The fork that carries a camera has a compartment in each cheek, one for gears and one for plugs and leads. Both need a lid, and one design should fit either: 200 a year.

Heights are from the fork's roll axis, lengths from the camera's tilt axis. The lid sits on a flat at height 38. The compartment's mouth is 25 mm wide with round ends, from 13 ahead to 71.2 behind. An O-ring lies in the fork, 2 mm outside that edge. M2.5 threads stand 17 mm either side of the middle, 8 ahead and 65 behind. The contents rise to height 41.7.

A step in the fork ends the flat 21 ahead; its rear end is 76 behind. The fork is an octagon, 88 mm across its top and bottom and across its sides; these four flats are 30 mm wide, with slopes of 45° between them. It turns inside a ring of 102 mm bore.

Inside there may be 1.5 bar of air; outside, sewage.

The lid completes the fork's octagon. That makes it 6 mm thick, 42 mm wide at its seat and 30 mm on top. Its corners reach √(44² + 15²) = 46.5 mm from the roll axis and clear the ring by 4.5 mm.

A pocket 4 mm deep gives the leads their height. It is 23 mm wide, 1 mm inside the mouth all round, which leaves a flat land for the O-ring. The roof over it is 2 mm thick. At 1.5 bar it bends with 0.5 x 0.15 x (23 / 2)² = 10 MPa, so aluminium is plenty, and flat bar can be milled from two sides.

The air pushes on about 2,400 mm² with 360 N, or 90 N a screw. The four heads sit in counterbores with 2 mm of metal under them; the counterbores run out through the sloping sides. At the front the lid stops 0.1 mm short of the fork's step, so it drops in freely.

CAD program (FreeCAD, mm):

```python
"""Cheek cover."""

import FreeCAD as App
import Part
from FreeCAD import Vector

SIDES = (1, -1)  # left, right
CLEARANCE = {2: 2.4, 2.5: 2.9, 3: 3.4, 4: 4.5, 5: 5.5, 6: 6.6}
CAP_HEAD = {2: (3.8, 1.5), 2.5: (4.5, 2), 3: (5.5, 2.5), 4: (7, 3), 5: (8.5, 4), 6: (10, 5)}  # ISO 4762: head, key
FORK_AF = 88
FORK_FLAT = 30
FORK_Y = (-38, 76)
CHEEK_SPLIT = 38
CHEEK_FRONT = -21
CHEEK_ROOF = 42
CHEEK_ROOM = (12.5, -13, 71.2)

FORK_R = FORK_AF / 2
CHEEK_SCREWS = [(s * 17, y) for s in SIDES for y in (-8, 65)]


def cheek_room(grow=0.0):
    half, y0, y1 = CHEEK_ROOM
    half, y0, y1 = half + grow, y0 - grow, y1 + grow
    z = CHEEK_SPLIT
    a, b = Vector(half, y0 + half, z), Vector(half, y1 - half, z)
    c, d = Vector(-half, y1 - half, z), Vector(-half, y0 + half, z)
    return Part.Face(Part.Wire([
        Part.LineSegment(a, b).toShape(),
        Part.Arc(b, Vector(0, y1, z), c).toShape(),
        Part.LineSegment(c, d).toShape(),
        Part.Arc(d, Vector(0, y0, z), a).toShape(),
    ]))


CHEEK_SEAT = CHEEK_SPLIT + 2


def make_cheek_cover():
    # the top of the fork's octagon, above the split
    top = FORK_FLAT / 2
    bottom = top + FORK_R - CHEEK_SPLIT
    y = FORK_Y[1]
    corners = [
        Vector(-bottom, y, CHEEK_SPLIT),
        Vector(bottom, y, CHEEK_SPLIT),
        Vector(top, y, FORK_R),
        Vector(-top, y, FORK_R),
    ]
    profile = Part.Face(Part.makePolygon(corners + corners[:1]))
    cover = profile.extrude(Vector(0, -(FORK_Y[1] - CHEEK_FRONT - 0.1), 0))

    # room for the gears, or for the plugs and leads
    cover = cover.cut(cheek_room(-1).extrude(Vector(0, 0, CHEEK_ROOF - CHEEK_SPLIT)))

    # screw holes with counterbores, cut 1 mm past the outer faces
    hole_r = CLEARANCE[2.5] / 2
    seat_r = (CAP_HEAD[2.5][0] + 0.5) / 2
    for x, y in CHEEK_SCREWS:
        hole = Part.makeCylinder(hole_r, FORK_R - CHEEK_SPLIT + 2, Vector(x, y, CHEEK_SPLIT - 1))
        seat = Part.makeCylinder(seat_r, FORK_R - CHEEK_SEAT + 1, Vector(x, y, CHEEK_SEAT))
        cover = cover.cut(hole).cut(seat)
    return cover.removeSplitter()


result = make_cheek_cover()
Part.show(result)
```
